Copper at 400 V drive voltage must be kept off the iron in a servo motor's stator slots. Design the insulation for one slot; there are twelve per motor, so 30,000 a year.

The slot is 140 mm long and 18.2 mm deep. It is 8.9 mm wide behind its mouth and widens evenly to 18.6 mm at the floor, with 0.75 mm corner radii. The mouth is 3.4 mm wide and must stay open for the winding needle. After winding, a flat wedge 7.8 mm wide and 1 mm thick slides in behind the mouth. Moulded caps on both ends of the stack rise 5 mm beyond the iron and support the insulation up to the 1.5 mm radii where the wire turns.

We want at least 3 mm of creepage from copper to iron at the slot ends. The winding is class F and is impregnated with resin. Every tenth of thickness costs copper.

One sheet can line floor, flanks and both sides of the mouth, so I fold it from polyester film. Die cutting makes flat blanks quickly, and a hot form folds them, lips first. The film is 0.25 mm thick, faced with aramid paper for class F, and takes only 0.5 mm from the slot's width.

The liner is 147 mm long. It stands 3.5 mm out at each end, which gives the creepage asked for and ends where the radii on the caps begin.

Its two lips turn in behind the mouth and stop 3.6 mm apart. They leave the 3.4 mm mouth free for the needle, and the wedge later lies on them and covers the gap. Inside corners have 0.5 mm radii, so the outside follows the slot's 0.75 mm corners.

CAD program (build123d, mm):

```python
"""Slot liner. X runs outward from the motor's axis, with the back of the mouth at 37.8; Z runs along the slot, with the iron from 3.5 to 143.5."""

from math import cos, radians, tan
from build123d import *

DRAFT = 2
CORE_L = 140
SLOTS, TOOTH_W, SLOT_MOUTH, SLOT_TOP, SLOT_FLOOR = 12, 11, 3.4, 37.8, 56
HALF_PITCH = 180 / SLOTS
LINER_T, LINER_R, LINER_OVER, LINER_MOUTH = 0.25, 0.5, 3.5, SLOT_MOUTH + 0.2


def lean(height, angle=DRAFT):
    """How far a line at this angle moves sideways over the height."""
    return height * tan(radians(angle))


def figure(points, plane=Plane.XY):
    """A closed figure; a third number rounds that corner."""
    with BuildSketch(plane) as sketch:
        Polygon(*[p[:2] for p in points], align=None)
        for p in points:
            if len(p) > 2:
                fillet(sketch.vertices().sort_by_distance((*p[:2], 0))[0], p[2])
    return sketch.sketch


def slot_half_width(r):
    """The teeth have parallel flanks."""
    return lean(r, HALF_PITCH) - TOOTH_W / 2 / cos(radians(HALF_PITCH))


def slot_room():
    side = [(r, slot_half_width(r), LINER_R + LINER_T) for r in (SLOT_TOP, SLOT_FLOOR)]
    return [*side, *[(x, -y, r) for x, y, r in reversed(side)]]


with BuildPart() as liner:
    with BuildSketch() as section:
        add(figure(slot_room()))
        offset(section.sketch, -LINER_T, mode=Mode.SUBTRACT)
        with Locations((SLOT_TOP, 0)):
            Rectangle(4 * LINER_T, LINER_MOUTH, mode=Mode.SUBTRACT)
    extrude(amount=CORE_L + 2 * LINER_OVER)

result = liner.part
```
